- Upper half of a small block on the back of a glove's wrist, where five finger tubes join five thinner hose tubes.
- Datum: middle of the underside, z up, y toward the fingers.
- Five nipples, 9.6 mm apart, axes at z = 13. At y = 0 each has a waist 5 mm across and 2.3 mm long between 7.5 mm flanges.
- Tubes of 7 mm leave at +y, of 5 mm at -y. At y = ±4.9 they swell to 7.6 and 5.6 mm over the nipples.
- The base is a plate of 57.7 x 36.7 x 3.2 mm. It carries the lower half of every seat up to z = 13, with end uprights 49.7 mm wide at y = ±18.1 to ±20.5. Its 2.2 mm screws come from below at x = ±25.5 and reach z = 8.5.
- Load: a 50 N tug on the hose, shared by five tubes.
- Room: 70 x 46 x 25 mm; sleeves brush over it.
- 20,000 a year.

A tug puts 10 N on each tube, and the cover must pass it to the base without relying on the barbs alone. Two ribs at y = ±4.9 have seats of 7.2 and 5.2 mm, so they squeeze each tube by 0.4 mm onto its nipple. A middle rib, 2 mm thick at the roof, drops between the flanges and traps the nipples.

It is an ABS moulding, 62 x 41 x 22 mm with 2 mm walls. All seats are half rounds, and the end walls are open below z = 13 over 50 mm, where the base's uprights close them. So the mould needs no slides.

Two posts reach down to the base plate. Their 1.75 mm pilots are 9.8 mm deep and take 5.3 mm of each screw, 3.5 mm of full thread and a 1.8 mm point; short webs tie the posts to the side walls. The roof's two side edges are rounded to 6 mm and its end edges to 1 mm, so that a sleeve finds no sharp corner.

The model, in CadQuery:

```python
"""Block cover."""

import math
import cadquery as cq

DRAFT = 1
SLIGHT_DRAFT = 0.6
TUBE_D = 7
HOSE_D = 5
BARB_GRIP = 0.6
DIGITS = {  # the glove's five digits; only their number is used here, one tube for each
    "little": ("Little finger", (-84.5, -23.5, 134.5), (-9, -17.5, 3.5), (-21, -12)),
    "ring": ("Finger", (-68, -33, 148.5), (-21, -14.5, 2.5), (9, 0)),
    "middle": ("Finger", (-38, -39.5, 156.5), (-2, -5, 2.5), (11, 0)),
    "index": ("Finger", (-5.5, -34, 151.5), (11, -1.5, 3), (-8, 0)),
    "thumb": ("Thumb", (60, 0.5, 115), (94, 13, -6), (-50, -4)),
}
BLOCK_W, BLOCK_L, BLOCK_H, BLOCK_EDGE, BLOCK_WALL = 62, 41, 22, 6, 2
BLOCK_PITCH, BLOCK_AXIS = 9.6, 13
BLOCK_BASE, BLOCK_GATE, BLOCK_SCREW_X = 3.2, 50, 25.5
NIPPLE_WAIST = 5
GRIP_Y, TUBE_SQUEEZE = 4.9, 0.2  # ribs squeeze each tube onto its nipple behind the barb
RIB_T = 1.4
SMALL_PILOT = 1.75
SMALL_BOSS = 4.8


def lean(height, draft=DRAFT):
    """How far a drafted face moves over that height."""
    return abs(height) * math.tan(math.radians(draft))


def pin(d, length, draft=SLIGHT_DRAFT):
    """A drafted round that is d across at z = 0 and narrows toward z = length."""
    direction = cq.Vector(0, 0, 1 if length > 0 else -1)
    return cq.Solid.makeCone(d / 2, d / 2 - lean(length, draft), abs(length), cq.Vector(0, 0, 0), direction)


def pad(length, width, height, draft=DRAFT):
    """A drafted block that has these sizes at z = 0 and narrows toward z = height."""
    block = cq.Workplane("XY").rect(length, width).extrude(abs(height), taper=draft)
    return block if height > 0 else block.rotate((0, 0, 0), (1, 0, 0), 180)


def posts(places, root, tip, d):
    """Screw posts from the height root to the height tip."""
    post = pin(d + 2 * lean(tip - root, SLIGHT_DRAFT), tip - root)
    return [post.moved(cq.Location((x, y, root))) for x, y in places]


def pilots(places, mouth, floor, d):
    """Cored holes for thread-forming screws."""
    return [pin(d, floor - mouth).moved(cq.Location((x, y, mouth))) for x, y in places]


def lanes(pitch):
    """The five air channels side by side, from the little finger's to the thumb's."""
    return [pitch * (k - 2) for k in range(len(DIGITS))]


def tube_seats(y, d, length):
    """The round seats of the five tubes in one wall of the block."""
    return (
        cq.Workplane("XZ", origin=(0, y + length / 2, BLOCK_AXIS))
        .pushPoints([(x, 0) for x in lanes(BLOCK_PITCH)])
        .circle(d / 2)
        .extrude(length)
    )


def block_seats():
    """Seats in the walls, in the ribs that squeeze the tubes, and in the rib that traps the nipples."""
    wall_y = (BLOCK_L - BLOCK_WALL) / 2
    rows = (
        (wall_y, TUBE_D + 0.2),
        (GRIP_Y, TUBE_D + BARB_GRIP - 2 * TUBE_SQUEEZE),
        (0, NIPPLE_WAIST + 0.2),
        (-GRIP_Y, HOSE_D + BARB_GRIP - 2 * TUBE_SQUEEZE),
        (-wall_y, HOSE_D + 0.2),
    )
    return [tube_seats(y, d, 2 * BLOCK_WALL) for y, d in rows]


def block_shape(inset):
    shape = pad(BLOCK_W - 2 * inset, BLOCK_L - 2 * inset, BLOCK_H - inset)
    shape = shape.edges("|Y").edges(">Z").fillet(BLOCK_EDGE - inset)
    if not inset:
        shape = shape.edges().filter(lambda e: abs(e.Center().y) > BLOCK_L / 3 and e.Center().z > 1).fillet(1)
    return shape


BLOCK_SCREWS = [(sx * BLOCK_SCREW_X, 0) for sx in (-1, 1)]

roof = BLOCK_H - BLOCK_WALL / 2
cover = pad(BLOCK_W - BLOCK_WALL, BLOCK_WALL, BLOCK_AXIS - roof).translate((0, 0, roof))
for side in (-1, 1):
    rib = pad(BLOCK_W - BLOCK_WALL, RIB_T + 0.2, BLOCK_AXIS - roof)
    cover = cover.union(rib.translate((0, side * GRIP_Y, roof)))
for post in posts(BLOCK_SCREWS, roof, BLOCK_BASE, SMALL_BOSS - 0.4):
    cover = cover.union(post)
for side in (-1, 1):
    tie = pad(2.5 * BLOCK_WALL, BLOCK_WALL - 0.2, BLOCK_BASE + 0.5 - roof)  # ties to the walls
    cover = cover.union(tie.translate((side * (BLOCK_W / 2 - BLOCK_WALL), 0, roof)))
cover = cover.intersect(block_shape(BLOCK_WALL / 2))
cover = cover.union(block_shape(0).cut(block_shape(BLOCK_WALL)))
for side in (-1, 1):
    gate = pad(BLOCK_GATE, 3 * BLOCK_WALL, BLOCK_AXIS)  # gates, which the base closes
    cover = cover.cut(gate.translate((0, side * BLOCK_L / 2, 0)))
for seats in block_seats():
    cover = cover.cut(seats)
for pilot in pilots(BLOCK_SCREWS, BLOCK_BASE, BLOCK_AXIS, SMALL_PILOT):
    cover = cover.cut(pilot)

result = cover
```
